This housing carries a right-angle bevel drive between the two halves of a tracked robot's drive wheel, and ties the wheel to the track frame. 120 a year, outdoors, grease inside.

Datum: where the gear axes cross; x along the pinion, z along the axle.
- Crown wheel: 85 mm across, with its hub from z = -12.5 to 17. Pinion: 27 mm across, ending at x = 52.
- Axle bearing 6002 (32 x 9) at z = -17 to -26, locating. Its twin sits in a cover at z = 20, held by six M4 screws on a 100 mm circle.
- Pinion bearings: needle 16 x 10 from x = 55; 6001 (28 x 8) from x = 96, its last 3 mm in the frame's nose plate.
- Nose plate: 86 x 46 mm (y by z) at x = 101, M5 screws at 73 x 33 mm.
- Wheel halves: rims 22 mm apart; inside them, hollows of 126 mm diameter. Hubs of 40 mm start at z = ±29, with 26 mm noses to ±27.

Loads: 34 N m at the axle, 760 N on the wheel.

Everything here turns on passing a stiff arm through a 22 mm gap. The arm is 20 mm thick, 1 mm clear of each rim, and 86 mm wide in the direction in which the wheel's load bends it. I mill it from solid 6061-T6, so that the axle's and the pinion's bores are cut true to each other.

The gear room is a round case of 114 mm, set 3 mm towards the pinion, inside the wheel's hollows. Its 90 mm cavity clears the crown wheel, and a 28 mm wide bay takes the pinion.

The 6002 sits between a 2 mm lip and a circlip, which locates the axle. The lip's 27.5 mm bore surrounds the wheel's 26 mm nose and leaves dirt only a narrow gap.

The pinion's bore opens to 16.5 mm behind the needle's seat, so the needle cup passes freely until its own seat. This wider bore leaves only 1.75 mm of metal above and below in the arm. The 6001 enters 5 mm deep; its other 3 mm centres the nose plate.

CAD program (CadQuery, mm):

```python
"""Gear case. Holds the bevel pair between the halves of the drive wheel; its neck passes between their rims. Its bearing locates the axle, between a lip and a circlip."""

import math
import cadquery as cq

PITCH = {3: 0.5, 4: 0.7, 5: 0.8, 6: 1, 10: 1.5}
CLEAR = {3: 3.4, 4: 4.5, 5: 5.5, 6: 6.6}
EDGE = 0.5  # lead-in chamfers
PRESS = 0.02  # off a seat that a ring is pressed into, up to a shoulder
AXLE_BEARING = (15, 32, 9)  # 6002-2RS
PINION_BEARING = (12, 28, 8)
NEEDLE_BEARING, NEEDLE_X, NEEDLE_LIP_D, NEEDLE_PRESS = (12, 16, 10), 55, 14, 0.03  # HK1210 against a lip
CIRCLIP = {32: (1.2, 33.7), 35: (1.5, 37), 47: (1.75, 49.5)}  # DIN 472: bore -> thickness, groove
FRAME_HUB_T = 20
CROWN_BACK = 17
CASE_X, CASE_D, CASE_BACK, CASE_FACE, CASE_BOSS, NECK_R = 3, 114, -19, 19.5, (42, 28), 10
CAVITY_D, CAVITY_FLOOR, CAVITY_X, CAVITY_W, LIP_D = 90, -14, 54, 28, 27.5
COVER_CIRCLE = 100
FLANGE_X = 89
NOSE_X = 101
FLANGE_W = 86
FLANGE_T = 46
FLANGE_SCREWS = [(y, z) for y in (-36.5, 36.5) for z in (-16.5, 16.5)]
NOSE_BORE = 25
PINION_SEAT = 96
PINION_RELIEF = 2.5
PINION_WAY = 16.5


def tan(degrees):
    return math.tan(math.radians(degrees))


def polar(radius, degrees, about=(0, 0)):
    return about[0] + radius * math.cos(math.radians(degrees)), about[1] + radius * math.sin(math.radians(degrees))


def turned(profile, plane="XZ"):
    """A turned piece, from the (radius, height) corners of its half section."""
    return cq.Workplane(plane).polyline(profile).close().revolve(360, (0, 0), (0, 1))


def tapped(d, depth):
    """A blind tapped hole down from z = 0, with the drill's run-on and point."""
    core, bottom = (d - PITCH[d]) / 2, -depth - 3 * PITCH[d]
    return turned([(0, 0), (d / 2, 0), (d / 2, -depth), (core, -depth), (core, bottom), (0, bottom - core * tan(20))])


def neck():
    return (
        cq.Workplane("XY")
        .center(CASE_X, 0)
        .circle(CASE_D / 2)
        .extrude(FRAME_HUB_T / 2, both=True)
        .union(cq.Workplane("XY").box(NOSE_X, FLANGE_W, FRAME_HUB_T, centered=(False, True, True)))
        .edges("|Z")
        .edges("<X")
        .fillet(NECK_R)
    )


def cover_screws():
    return [polar(COVER_CIRCLE / 2, angle) for angle in range(30, 360, 60)]


def cavity():
    floor, depth = cq.Workplane("XY", origin=(0, 0, CAVITY_FLOOR)), CASE_FACE - CAVITY_FLOOR
    pocket = floor.box(CAVITY_X, CAVITY_W, depth, centered=(False, True, False)).edges("|Z").fillet(5.5)
    return floor.circle(CAVITY_D / 2).extrude(depth).union(pocket)


seat, r, (clip, groove) = -CROWN_BACK - AXLE_BEARING[2], (AXLE_BEARING[1] - PRESS) / 2, CIRCLIP[AXLE_BEARING[1]]
needle, way, mouth = (NEEDLE_BEARING[1] - NEEDLE_PRESS) / 2, PINION_WAY / 2, NEEDLE_X + NEEDLE_BEARING[2]
rear, relief = (PINION_BEARING[1] - PRESS) / 2, PINION_SEAT - PINION_RELIEF

axle_bore = turned([
    (0, -40), (LIP_D / 2, -40), (LIP_D / 2, seat), (r, seat), (r, -CROWN_BACK), (groove / 2, -CROWN_BACK),
    (groove / 2, clip + 0.1 - CROWN_BACK), (r, clip + 0.1 - CROWN_BACK), (r, CAVITY_FLOOR - EDGE),
    (r + EDGE, CAVITY_FLOOR), (0, CAVITY_FLOOR),
])
# The pinion's bore: lip, needle seat, its lead-in and wider way, and a shoulder that touches the ball bearing's outer ring only
pinion_bore = turned([
    (0, CAVITY_X - 1), (NEEDLE_LIP_D / 2, CAVITY_X - 1), (NEEDLE_LIP_D / 2, NEEDLE_X), (needle, NEEDLE_X), (needle, mouth),
    (way, mouth + (way - needle) * tan(20)), (way, relief), (NOSE_BORE / 2, relief), (NOSE_BORE / 2, PINION_SEAT),
    (rear, PINION_SEAT), (rear, NOSE_X - 0.3), (rear + 0.3, NOSE_X), (0, NOSE_X),
], "YX")
flange_holes = (
    cq.Workplane("YZ", origin=(NOSE_X, 0, 0))
    .pushPoints(FLANGE_SCREWS)
    .circle(CLEAR[5] / 2)
    .extrude(FLANGE_X - NOSE_X)
)
cover_hole = tapped(4, 9).val()
cover_holes = (
    cq.Workplane("XY", origin=(0, 0, CASE_FACE))
    .pushPoints(cover_screws())
    .eachpoint(lambda location: cover_hole.moved(location))
)

case = (
    cq.Workplane("XY", origin=(CASE_X, 0, CASE_BACK))
    .circle(CASE_D / 2)
    .extrude(CASE_FACE - CASE_BACK)
    .union(cq.Workplane("XY", origin=(0, 0, -CASE_BOSS[1])).circle(CASE_BOSS[0] / 2).extrude(CASE_BOSS[1]))
    .union(neck())
    .union(cq.Workplane("XY", origin=((FLANGE_X + NOSE_X) / 2, 0, 0)).box(NOSE_X - FLANGE_X, FLANGE_W, FLANGE_T))
    .cut(cavity())
    .cut(axle_bore)
    .cut(pinion_bore)
    .cut(flange_holes)
    .cut(cover_holes)
)

result = case
```
